We need the side member of a small wooden toy car that a child glues together. Two are used per car, 60,000 a year. Take the middle of its length, on its centreline, as datum.

- Two free-turning 2 mm axles cross it at ±52 mm.
- Two 10 mm square cross members butt against its inner face at ±35 mm, on the same centreline. From the end of each stands a 6 mm dowel, 6 mm long.
- A battery tray, 33 mm wide along the car, is taped on top, centred at +8 mm.
- Wheel hubs of 4.5 mm run against the outer face.

A leaning child puts up to 107 N down at the tray. A wall hit twists the rear joint with 585 N mm. The axles are pushed in from outside, through one side member and then blind into the other. Length may not exceed 130 mm. Indoor use.

The 107 N sits between supports 104 mm apart and bends the stick with 107 x 44 x 60/104 = 2,700 N mm. A 10 mm square section sees 16 MPa, and clear pine breaks at about 80. Pine strip, sawn to 115 mm, is therefore enough, and it matches the cross members.

All four holes are drilled from the inner face in one jig, so both rails of a car share the same spacing and the axles come out parallel. The axle holes are 2.4 mm, which lets a 2 mm axle turn in bare wood. They are countersunk to 3.4 mm on the inner face, where the axle's tip arrives blind.

The dowel holes are 6 mm deep at full size. The drill's point adds 1.8 mm, which leaves 2.2 mm before the outer face. Each has a 0.3 mm lead-in. Long edges are eased to 0.5 mm for small hands. Under a hard lean, the outer edge of an axle hole may dent.

The part in build123d (millimetres):

```python
"""Rail. Grain along x; the face at +z looks toward the other rail."""

import math
from build123d import *

STICK, STICK_R = 10, 0.5  # planed strip with eased edges
RAIL_L = 115
CROSS_X = 35  # the cross members' middles, from the car's middle
AXLE_X = 52
AXLE_HOLE = 2.4
AXLE_HOLE_MOUTH = 3.4  # countersunk to lead the axle in
DOWEL_D = 6
DOWEL_IN_RAIL, DOWEL_LEAD, DRILL_POINT = 6, 0.3, 118  # each hole has a lead-in, and ends in the drill's point


def strip(length, along):
    """A length of planed strip, about the origin of the plane that it runs square to."""
    with BuildPart() as stick:
        with BuildSketch(along):
            RectangleRounded(STICK, STICK, STICK_R)
        extrude(amount=length / 2, both=True)
    return stick.part


def dowel_hole(depth):
    """Drilled down from the origin, at full size to the depth."""
    r = DOWEL_D / 2
    point = r / math.tan(math.radians(DRILL_POINT / 2))
    with BuildPart() as hole:
        with BuildSketch(Plane.XZ):
            Polygon((0, 0), (0, -depth - point), (r, -depth), (r, -DOWEL_LEAD), (r + DOWEL_LEAD, 0), align=None)
        revolve()
    return hole.part


with BuildPart() as rail:
    add(strip(RAIL_L, Plane.YZ))
    with Locations((-AXLE_X, 0, STICK / 2), (AXLE_X, 0, STICK / 2)):
        CounterSinkHole(AXLE_HOLE / 2, AXLE_HOLE_MOUTH / 2, counter_sink_angle=90)
    with Locations((-CROSS_X, 0, STICK / 2), (CROSS_X, 0, STICK / 2)):
        add(dowel_hole(DOWEL_IN_RAIL), mode=Mode.SUBTRACT)

result = rail.part
```
